Two parallel steel plates in a robot's chain drive have to stay 30 mm apart: one belongs to the chassis, the other carries a gearmotor. Four of these spacers stand between them on each side of the robot.

- Distance between the plates' faces: 30 mm, the same for all four, or the motor's shaft tilts.
- An M6 × 16 screw comes through one plate, 6 mm thick.
- An M6 × 20 screw comes through the other plate and a wall, 8 mm together.
- Both screws lie on the spacer's axis.
- At peak torque each spacer carries up to 1.35 kN sideways, in either direction.
- A running chain leaves 15 mm round the axis.
- Some chain oil and dust, indoors.
- 480 a year.

At 480 a year this should be a bar part with one thread: free-cutting steel 11SMnPb30, 14 mm bright bar, faced to 30 mm and tapped M6 right through. The bar's surface stays as it is, and zinc plating keeps off rust.

The screws enter by 10 and 12 mm, so 8 mm stay free between their tips, and either end may face either plate.

Clamped at both ends, the spacer bends in an S: 1.35 kN × 15 mm = 20.3 N m. With the M6 hole taken out, a 14 mm section has 260 mm³, which gives 78 MPa. The diameter also leaves 8 mm to the chain.

The model, in FreeCAD:

```python
"""Pillar."""

import FreeCAD as App
import Part
from FreeCAD import Vector

TUB_X = 155
SHEET = 2
PLATE_T = 6
INNER_X = TUB_X - SHEET
PLATE_X = INNER_X - PLATE_T
GEARHEAD_X = 111
PILLAR_D = 14
PILLAR_L = PLATE_X - GEARHEAD_X - PLATE_T


def make_ring(bore, d, height):
    """A plain round part that stands on z = 0; the spacer's thread is drawn as a plain bore."""
    return Part.makeCylinder(d / 2, height).cut(Part.makeCylinder(bore / 2, height))


result = make_ring(6, PILLAR_D, PILLAR_L)
Part.show(result)
```
